- Holds either a light barrier or its reflector at the side of a palletizer, to detect drums that stand over the pallet's edge. One design should serve for both.
- It bridges two horizontal bars, each 100 mm high, with centre lines 375 mm apart. Each has an M4 thread at mid-height; the lower one is the datum.
- The light beam passes through the gap between the bars, 115 mm above the datum.
- The sensor has an M18 x 1 body and a lock nut 24 mm across flats. The reflector has the same thread and a 34 mm disc.
- It should not stick out above or below the bars.
- 48 a year.

Sensor and reflector share a thread, so one M18 x 1 hole, 115 mm above the lower screw, takes either. The 6 mm plate gives it six full turns.

A width of 36 mm just covers the 34 mm reflector and leaves 9 mm of steel on each side of the hole. The strip is 459 mm long. It goes 42 mm past each screw, and so ends 8 mm inside the bars' outer edges.

One M4 screw in each bar is enough for a part that carries only a sensor. With screws 375 mm apart, the strip can't turn and the beam keeps its aim.

Outline and screw holes are cut by laser, and the M18 thread is tapped afterwards. The strip is screwed on, not welded, so it is zinc plated by itself.

The part in build123d (millimetres):

```python
"""Light beam strip."""

from build123d import *

CLEAR = {4: 4.5, 5: 5.5, 6: 6.6, 8: 9, 10: 11, 12: 13.5, 14: 15.5, 16: 17, 20: 22}
BAR_ZS = (775, 1150)
LIGHT_BEAM_Z = 890
BRACKET_T = 6


def field(x0, x1, y0, y1, radius=0, mode=Mode.ADD):
    """In a sketch: a rectangle by its edges."""
    with Locations(((x0 + x1) / 2, (y0 + y1) / 2)):
        if radius:
            RectangleRounded(x1 - x0, y1 - y0, radius, mode=mode)
        else:
            Rectangle(x1 - x0, y1 - y0, mode=mode)


def holes(d, centres):
    """In a sketch: round holes."""
    with Locations(*centres):
        Circle(d / 2, mode=Mode.SUBTRACT)


def plate(edges, t, *drilled, radius=3):
    """A rectangular plate on z = 0. drilled: pairs of a diameter and its centres."""
    with BuildPart() as piece:
        with BuildSketch():
            field(*edges, radius)
            for d, centres in drilled:
                holes(d, centres)
        extrude(amount=t)
    return piece.part


step = BAR_ZS[1] - BAR_ZS[0]

result = plate((-18, 18, -42, step + 42), BRACKET_T, (CLEAR[4], [(0, 0), (0, step)]), (18, [(0, LIGHT_BEAM_Z - BAR_ZS[0])]))
```
